A container carrier's frame has two plate-girder rails. This part is the upright between the flanges of one rail, behind the second axle.

Positions run aft from the vehicle's front, heights from the road.
- It meets the neighbouring uprights end to end at 3,640 and 7,600 mm.
- Above it lies the top plate, underside at 1,165 mm.
- The bottom flange's upper face is at 855 mm as far as 3,700, falls straight to 545 mm at 4,100, then runs level.
- Battery leads and hoses pass through at 4,400 and 6,030 mm, 1,075 mm high, in grommets made for 84 mm holes.
- Shear is 35 kN steady, and 70 kN on rough road.
- It sees rain and road salt.
- The cutting bed takes 4 m.
- 100 a year.

The part has to fill a gap that doubles from 310 to 620 mm in height and carry 70 kN of shear. A flat S355 plate, cut by laser and welded to both flanges, does this in one piece: at 3,960 mm it just fits the bed, so no joint falls within it.

I choose 6 mm. At the shallow end the shear stress is 70,000 / (310 × 6) = 38 MPa. In the deep part it is 19 MPa, while a plate 620 mm high and 6 mm thick buckles in shear at about 95 MPa.

The lower edge follows the flange's slope exactly, so the weld runs on without a gap. The two 84 mm holes leave 48 mm of plate below the top weld. They cut the height that carries shear to 536 mm, which still gives only 22 MPa. The plate is painted with the welded frame.

The part in FreeCAD (millimetres):

```python
"""Web middle."""

import FreeCAD as App
import Part
from FreeCAD import Vector

AXLES = (1700, 3250, 10450, 12050, 13650)
LOCK_SPAN = 11985
LOCK_Y = (AXLES[1], AXLES[1] + LOCK_SPAN)
FLANGE_T = 15
WEB = 6
FRAME_Y, FRAME_TOP, RAIL_FOOT, BELLY = (300, 15500), 1180, 840, 530
UNDER_TOP = FRAME_TOP - FLANGE_T
KINKS = (3700, 4100, 9180, 9580)  # where the rails deepen and rise again
WEB_JOINTS = (FRAME_Y[0], 3640, 7600, 9130, 9660, 13600, FRAME_Y[1])
CRADLES = tuple(4200 + 1630 * k for k in range(4))
LOOM_Z = 1075
WEB_PORT = 84


def rail_depth(y):
    """Height of the bottom flange's upper face."""
    share = min(max(min(y - KINKS[0], KINKS[3] - y) / (KINKS[1] - KINKS[0]), 0), 1)
    return RAIL_FOOT + FLANGE_T - share * (RAIL_FOOT - BELLY)


WEB_PORTS = [y + 200 for y in CRADLES[:3]] + [y - 220 for y in (CRADLES[3], *LOCK_Y)]


k = 1
thickness = WEB

start, end = WEB_JOINTS[k:k + 2]
foot = [(y, rail_depth(y)) for y in (start, *(y for y in KINKS if start < y < end), end)]
ports = [Part.makeCylinder(WEB_PORT / 2, thickness, Vector(-thickness / 2, y, LOOM_Z), Vector(1, 0, 0))
         for y in WEB_PORTS if start < y < end]

corners = [Vector(-thickness / 2, y, z) for y, z in (*foot, (end, UNDER_TOP), (start, UNDER_TOP))]
outline = Part.Face(Part.makePolygon(corners + corners[:1]))

result = outline.extrude(Vector(thickness, 0, 0)).cut(ports)
Part.show(result)
```
